Five of these stand under each robot floor track, 600 a year, and carry its bed on a concrete floor that is level only within 10 mm. Two beams, each 100 mm wide, are centred 225 mm either side of the track's centre line and are joined to the top face; cross tubes tie them together. In an emergency stop one beam presses down with up to 62 kN while the other lifts. Each plate must take M20 levelling screws that can be reached from above beside the beams, an M20 anchor at each side, and an M6 earth screw. A cable trough on one side begins 365 mm from the centre line.

The screws and anchors must lie outside the beams, whose outer faces are at 275 mm, so the plate is 690 mm wide and ends 20 mm short of the trough. Four M20 threads at 315 mm from the centre line and 115 mm either side of the plate's middle hold the levelling screws. The 24 mm anchor holes lie between them, at 310 mm.

If one plate takes all 62 kN, the two screws beside that beam carry about 53 kN, 40 mm from the beam's face. On a section 300 × 20 mm that gives 53,000 × 40 / 20,000 = 106 MPa. Between the beams the other 9 kN, 490 mm away, gives 220 MPa at most, as the cross tubes help; S235 just holds it. The 20 mm also gives the screws one diameter of thread. The outline is laser-cut. A blind M6 thread near one end takes the earth screw, so any of the five plates can be the earthing point.

The part in OpenSCAD (millimetres):

```openscad
// Foot plate.

$fn = 96;

PITCH = 1;  // M6
TAP_DRILL = 5;  // M6
CLEAR = 24;  // M20
FOOT_W = 690;
FOOT_L = 300;
FOOT_T = 20;
PLATE_R = 5;  // corners of cut plates
LEVEL_X = 315;
LEVEL_Y = 115;
ANCHOR_X = 310;  // holes for M20 chemical anchors, which are set on site
FOOT_EARTH = [325, -55];
eps = 0.01;

function thread_depth(size) = 2 * size + 1;

function drill_depth(size) = thread_depth(size) + 3 * PITCH;

function drill_point(d) = d / 2 / tan(59);

// The room of a blind tapped hole, from z = 0 down.
module blind_thread(size) {
    core = TAP_DRILL / 2;
    full = thread_depth(size);
    deep = drill_depth(size);
    rotate_extrude()
        polygon([
            [0, eps],
            [0, -deep - drill_point(2 * core)],
            [core, -deep],
            [core, -full],
            [size / 2, -full],
            [size / 2, eps]
        ]);
}

module hole(d) {
    translate([0, 0, -eps])
        cylinder(d = d, h = FOOT_T + 2 * eps);
}

difference() {
    linear_extrude(FOOT_T)
        offset(r = PLATE_R)
            square([FOOT_W - 2 * PLATE_R, FOOT_L - 2 * PLATE_R], center = true);
    for (x = [-LEVEL_X, LEVEL_X], y = [-LEVEL_Y, LEVEL_Y])
        translate([x, y, 0])
            hole(20);
    for (x = [-ANCHOR_X, ANCHOR_X])
        translate([x, 0, 0])
            hole(CLEAR);
    translate([FOOT_EARTH[0], FOOT_EARTH[1], FOOT_T])
        blind_thread(6);
}
```
